A plastic motor cover closes the back of an aluminium drive housing, and the joint between them has to keep out dust and splashes (IP54).

Datum: drive axis, y up.

- Housing face: 126 mm wide, y -75 to 75, round bottom of 63 mm radius, top corners of 7 mm.
- Opening in that face: 100 mm wide, y -68 to 62, bottom radius 56 about y -12, corners 9 mm. It must stay free.
- Cover: 3 mm rim on the housing's outline, and four 7.5 mm bosses at (±56, 68) and (±56, -12) that stand 1 mm proud and touch the housing.
- Four M4 screws through the bosses; the rim is not stiff enough for a hard seal.
- The joint is opened whenever a motor is changed.
- Quantity: 450 a year.

The bosses leave a fixed gap of 1 mm. I fill it with closed-cell EPDM foam 1.5 mm thick, squeezed by a third. Solid rubber would push back much harder and bow the thin rim between its screws; open-cell foam would soak up water.

The outside follows the housing's face and the inside its opening, so the foam covers the whole land: 13 mm wide at the sides and top, 7 mm at the bottom. Four 7.5 mm holes let the bosses through to the metal. Beside the two lower bosses, 2.25 mm of foam remains toward the opening and 3.25 mm outside.

The shape is flat, so a laser cuts it straight from sheet and no punching tool is needed.

The model, in OpenSCAD:

```openscad
// Cover gasket.

$fn = 360;

GASKET_T = 1.5;
HOUSING_W = 126;
HOUSING_H = 150;
HOUSING_ROUND = 7;
ARC_Y = (HOUSING_W - HOUSING_H) / 2;  // centre of the round bottom
MOTOR_PLATE_W = 99;
MOTOR_PLATE_TOP = 61.5;
MOTOR_PLATE_R = 55.5;
MOTOR_PLATE_ROUND = 8.5;
MOTOR_PLATE_PLAY = 0.5;
COVER_SCREWS = [for (x = [-56, 56], y = [68, ARC_Y]) [x, y]];
COVER_STOP_D = 7.5;  // bosses that reach through the gasket

eps = 0.01;

// Outline of housing and motor cover: flat top, straight sides, round bottom.
module shield() {
    hull() {
        translate([0, ARC_Y]) circle(HOUSING_W / 2);
        for (side = [-1, 1])
            translate([side * (HOUSING_W / 2 - HOUSING_ROUND), HOUSING_H / 2 - HOUSING_ROUND])
                circle(HOUSING_ROUND);
    }
}

module motor_plate_outline(play = 0) {
    x = MOTOR_PLATE_W / 2 + play;
    r = MOTOR_PLATE_R + play;
    corner = MOTOR_PLATE_ROUND + play;
    offset(r = corner) offset(delta = -corner)
        union() {
            translate([-x, ARC_Y]) square([2 * x, MOTOR_PLATE_TOP + play - ARC_Y]);
            intersection() {
                translate([0, ARC_Y]) circle(r);
                translate([-x, ARC_Y - r - 1]) square([2 * x, r + 2]);
            }
        }
}

module gasket() {
    difference() {
        linear_extrude(GASKET_T) shield();
        translate([0, 0, -eps]) linear_extrude(GASKET_T + 2 * eps) {
            motor_plate_outline(MOTOR_PLATE_PLAY);
            for (p = COVER_SCREWS)
                translate(p) circle(d = COVER_STOP_D);
        }
    }
}

gasket();
```
